An aluminium pump rotor is clamped on its shaft by an M8 × 1 nut, 13 mm across flats and 8 mm high, and something must sit between the two that centres the rotor's upper end at 27,000 rpm. From the rotor's top face, its seat goes down as a cone at 30° to the axis, 15.4 mm across at the face and 9.5 mm at 5.1 mm depth. The shaft has a ground 7.99 mm land below the face and thread above it, ending 11.5 mm up. The rotor warms to 100 °C and grows more than the steel shaft. It must lift off by hand for service. The yearly number is 1,000.

The nut would scrape a soft aluminium seat as it turns, so a steel piece takes the rubbing. Stainless 420 serves, turned from bar with cone and bore in one chucking so that they share an axis.

The 8 mm bore has 5 µm of radial play on the land: close enough to centre, loose enough to slide off. The outside is a 30° cone, 5 mm long, that wedges into the rotor's seat and stays in contact as the aluminium grows. On a plain 16 mm seat, 80 K would open about 8 µm of radial play.

A rim 16 mm across and 1.5 mm thick carries the nut. It stands 0.5 mm above the rotor, so only the cone bears. The small end is 10.2 mm across, which leaves 1.1 mm of wall, and stops 0.6 mm short of the seat's bottom. Washer and nut together rise 10 mm, inside the thread's length.

CAD program (build123d, mm):

```python
"""Rotor washer, cone down; z = 0 is the face under the nut, 2 mm above the rotor's top face."""

from math import radians, tan
from build123d import *

SHAFT_M = 8
CENTRING_ANGLE = 30
WASHER_R = 8
WASHER_RIM = 1.5
WASHER_CONE = 5
CENTRING = tan(radians(CENTRING_ANGLE))
WASHER_TAPER = [(WASHER_R - WASHER_CONE * CENTRING, -WASHER_RIM - WASHER_CONE), (WASHER_R, -WASHER_RIM)]
profile = [*WASHER_TAPER, (WASHER_R, 0), (SHAFT_M / 2, 0), (SHAFT_M / 2, WASHER_TAPER[0][1])]

with BuildPart() as solid:
    with BuildSketch(Plane.XZ):
        with BuildLine():
            Polyline(profile, close=True)
        make_face()
    revolve(axis=Axis.Z)

result = solid.part
```
